Design the cover that closes the rear of a robot's base and carries its connectors and encoder batteries. Positions are (sideways from the middle, height above the foot's underside), in mm; seen from behind, plus is to the left.

- Base opening: faced rim 210 x 200, from 12 to 212 high, with M4 threads at (±98; 40, 112, 203).
- Power socket at (-65, 115): cut-out 35 x 86, M4 screws on 32 x 103.
- Signal socket at (65, 115): hole 42, M3 screws on a 39.7 square.
- Two air unions, M12, at (±70, 38).
- Inside: a circuit board at (0, 125) on M3 standoffs, 56 x 32; a cell holder at (0, 62), M3 screws 74 apart; a bare earth point, M4, near the top.
- A duct begins 19 mm behind the rim; the cover must stay in front of it.
- Plugs are pushed and pulled by hand. IP40.
- 400 a year.

The cover needs depth for the batteries, thick places for screws and many threads. A sand casting in A356 gives all three from one cheap pattern; bent sheet would need inserts for every thread.

It is 18 mm deep, 1 mm short of the duct, with a 5 mm wall. That wall gives the M3 screws ten turns and the M4 screws seven, so both sockets, the board and the cell holder screw straight into it.

Six bosses run from the wall to the joint, and the M4 heads sink 5 mm into them. Pressure on the plugs goes through the bosses into the base. The joint is faced flat for liquid gasket.

The earth point has its own 12 mm boss, faced 2 mm above the inner wall and left bare, so the washer under the lug touches metal and not paint. The outer sides have 1.5 degrees of draft, the inner ones 2.8.

CAD program (CadQuery, mm):

```python
"""Connector cover, as it sits on the base: x is forward, y to the left, z up from the foot's underside. The joint lies at x = -144."""

import math
import cadquery as cq

DRAFT = math.tan(math.radians(1.5))
STOCK = 2.5  # left on cast faces that are machined
LEAD = 0.5  # lead-in chamfer of seats and spigots
CLEAR = {3: 3.4, 4: 4.5, 5: 5.5, 6: 6.6, 8: 9, 10: 11, 12: 14}
SINK = {3: 6.5, 4: 8, 5: 10, 6: 11, 8: 15, 10: 19}


def grid(first, second):
    return [(a, b) for a in first for b in second]


def both(value, about=0):
    return (about - value, about + value)


BOX_HALF, BOX_REAR = 105, -144
PANEL_BOTTOM, PANEL_TOP, PANEL_R = 12, 212, 10
PANEL_SCREWS = grid(both(BOX_HALF - 7), (40, 112, 203))
LEAD_Y = 65
PANEL_H, PANEL_WALL = 18, 5
PANEL_OUT, PANEL_IN = BOX_REAR - PANEL_H, BOX_REAR - PANEL_H + PANEL_WALL
SOCKET_D = 42
SOCKET_HOLES = 39.7
POWER_HOLES = (32, 103)
POWER_CUTOUT = (35, 86)
POWER_AT, SIGNAL_AT = grid(both(LEAD_Y), [115])
SOCKET_SCREWS = grid(both(SOCKET_HOLES / 2, SIGNAL_AT[0]), both(SOCKET_HOLES / 2, SIGNAL_AT[1]))
POWER_SCREWS = grid(both(POWER_HOLES[0] / 2, POWER_AT[0]), both(POWER_HOLES[1] / 2, POWER_AT[1]))
AIR_INLETS = grid(both(70), [38])  # supply and exhaust
BOARD_HOLES = (56, 32)
BATTERY_BOARD_AT, CELL_HOLDER_AT = (0, 125), (0, 62)
BATTERY_BOARD_SCREWS = grid(both(BOARD_HOLES[0] / 2), both(BOARD_HOLES[1] / 2, BATTERY_BOARD_AT[1]))
CELL_HOLDER_SCREWS = grid(both(37), CELL_HOLDER_AT[1:])
EARTH_AT = (-15, 176)
EARTH_SEAT = PANEL_IN + 2
EARTH_BOSS = 12


def section(inset):
    """The panel's outline, drawn in by inset."""
    return (
        cq.Sketch()
        .rect(2 * (BOX_HALF - inset), PANEL_TOP - PANEL_BOTTOM - 2 * inset)
        .vertices()
        .fillet(PANEL_R - inset)
    )


def tapered(start, start_inset, end, end_inset):
    """A drafted block between two levels of x, with its edge at start rounded."""
    return (
        cq.Workplane("YZ", origin=(start, 0, (PANEL_BOTTOM + PANEL_TOP) / 2))
        .placeSketch(
            section(start_inset),
            section(end_inset).moved(cq.Location(cq.Vector(0, 0, end - start))),
        )
        .loft(ruled=True)
        .faces("<X")
        .edges()
        .fillet(2)
    )


def bosses(end, places, radius):
    """Drafted bosses from the outer face up to end, where they have the given radius."""
    height = end - PANEL_OUT
    return (
        cq.Workplane("YZ", origin=(PANEL_OUT, 0, 0))
        .pushPoints(places)
        .circle(radius + 1.3 * DRAFT * height)
        .extrude(height, taper=math.degrees(math.atan(1.3 * DRAFT)))
    )


outside = tapered(PANEL_OUT, DRAFT * PANEL_H, BOX_REAR, 0)
hollow = (
    tapered(PANEL_IN, PANEL_WALL + 1.3 * DRAFT * PANEL_H, BOX_REAR + STOCK + 1, PANEL_WALL - 0.2)
    .cut(bosses(BOX_REAR + STOCK + 2, PANEL_SCREWS, 6.5))
    .cut(bosses(EARTH_SEAT + STOCK, [EARTH_AT], EARTH_BOSS / 2))
)
earth_face = (
    cq.Workplane("YZ", origin=(EARTH_SEAT, 0, 0))
    .pushPoints([EARTH_AT])
    .circle((EARTH_BOSS + 3) / 2)
    .extrude(STOCK + 0.5)
)
power_cutout = cq.Sketch().rect(*POWER_CUTOUT).vertices().fillet(4.2)

result = (
    outside.cut(hollow)
    .cut(earth_face)
    .copyWorkplane(cq.Workplane("YZ", origin=(PANEL_OUT, 0, 0)))
    # signal socket
    .pushPoints([SIGNAL_AT])
    .circle(SOCKET_D / 2)
    .cutBlind(PANEL_WALL)
    .faces("<X")
    .edges(cq.selectors.RadiusNthSelector(-1))
    .chamfer(LEAD)
    .pushPoints(SOCKET_SCREWS)
    .circle(3 / 2)
    .cutBlind(PANEL_WALL)
    # power socket
    .pushPoints([POWER_AT])
    .placeSketch(power_cutout)
    .cutBlind(PANEL_WALL)
    .pushPoints(POWER_SCREWS)
    .circle(4 / 2)
    .cutBlind(PANEL_WALL)
    # battery board, cell holder and earth
    .pushPoints(BATTERY_BOARD_SCREWS + CELL_HOLDER_SCREWS)
    .circle(3 / 2)
    .cutBlind(PANEL_WALL)
    .pushPoints([EARTH_AT])
    .circle(4 / 2)
    .cutBlind(EARTH_SEAT - PANEL_OUT)
    .pushPoints(AIR_INLETS)
    .circle(12.5 / 2)
    .cutBlind(PANEL_WALL)
    # counterbored clearance holes
    .pushPoints(PANEL_SCREWS)
    .circle(SINK[4] / 2)
    .cutBlind(5)
    .pushPoints(PANEL_SCREWS)
    .circle(CLEAR[4] / 2)
    .cutBlind(PANEL_H)
)
```
